A vacuum pump's lower bearing sits in a floating support inside an aluminium oil cartridge. This part closes the space under the support and carries it on rubber. Depths are in mm below a shoulder in the cartridge.

- Cartridge: 32 bore above the shoulder. Below it, a 35.4 relief to 2.5, then an M35 x 1 thread to 7.85.
- Support: 31.8 outside; its underside is 0.15 above the shoulder. It must be stopped firmly after moving down 0.15.
- Rubber ring: 27 x 30 x 1, flat, under the support. It takes about 50 N all the time and must stand 0.2 above the shoulder before loading.
- Spinning nut through the middle: at most 11.5 across.
- Oil drips from three holes on a 25.2 circle. It must reach felt pads, 16 bore and 35.5 outside, which start at 7.85.
- The part is fitted from below.
- Up to 100 °C; 1,500 a year.

Rubber has to carry the support in normal running, and metal has to stop it. The top face does both jobs. A seat 0.8 mm deep and 30.2 mm across holds the 1 mm rubber ring, which stands 0.2 mm proud. The rim round it screws up against the cartridge's shoulder, so the stop always lies 0.15 mm under the support, however hard the part is tightened.

It is 7.5 mm high with an M35 x 1 thread. Below the relief, 4.3 mm of full thread engages, and the lower end stays 0.35 mm clear of the felt.

The 17 mm bore clears the spinning nut by at least 2.75 mm. It is wider than the felt's 16 mm bore, so oil running off its edge still lands on felt. Two 3 mm holes on a 23 mm circle take a pin spanner and then serve as drains.

I turn it from 303 stainless. An aluminium thread would tend to seize in the aluminium cartridge.

The model, in FreeCAD:

```python
"""Retainer, from its lower end upward; its top face, at z = 7.5, meets the cartridge's shoulder."""

import FreeCAD as App
import Part
from FreeCAD import Vector
from math import cos, hypot, radians, sin


def section(*points):
    """A turned piece as (diameter, z): along the bottom, up the outside, down the bore. A third number is a chamfer."""
    contour = []
    for k, (d, z, *chamfer_size) in enumerate(points):
        for d1, z1, *_ in (points[k - 1], points[(k + 1) % len(points)]) if chamfer_size else ():
            share = chamfer_size[0] / hypot((d1 - d) / 2, z1 - z)
            contour.append((d + (d1 - d) * share, z + (z1 - z) * share))
        if not chamfer_size:
            contour.append((d, z))
    return contour


def revolved(contour):
    points = [Vector(d / 2, 0, z) for d, z in contour]
    profile = Part.Face(Part.makePolygon(points + points[:1]))
    return profile.revolve(Vector(0, 0, 0), Vector(0, 0, 1), 360)


def polar(r, angle):
    return r * cos(radians(angle)), r * sin(radians(angle))


def circle_of(d, count, start=0):
    return [polar(d / 2, start + 360 * k / count) for k in range(count)]


RETAINER_THREAD = (35, 1)
STACK_PLAY = 0.2
THRUST_D = 30
THRUST_SEAT = 0.8
RETAINER_H, RETAINER_BORE, PIN_D, PIN_HOLES = 7.5, 17, 3, circle_of(23, 2)
RETAINER = section((RETAINER_BORE, 0), (RETAINER_THREAD[0], 0, 0.7), (RETAINER_THREAD[0], RETAINER_H, 0.7), (THRUST_D + STACK_PLAY, RETAINER_H),
                   (THRUST_D + STACK_PLAY, RETAINER_H - THRUST_SEAT), (RETAINER_BORE, RETAINER_H - THRUST_SEAT))

piece = revolved(RETAINER)
for x, y in PIN_HOLES:
    piece = piece.cut(Part.makeCylinder(PIN_D / 2, RETAINER_H + 2, Vector(x, y, -1)))

result = piece
Part.show(result)
```
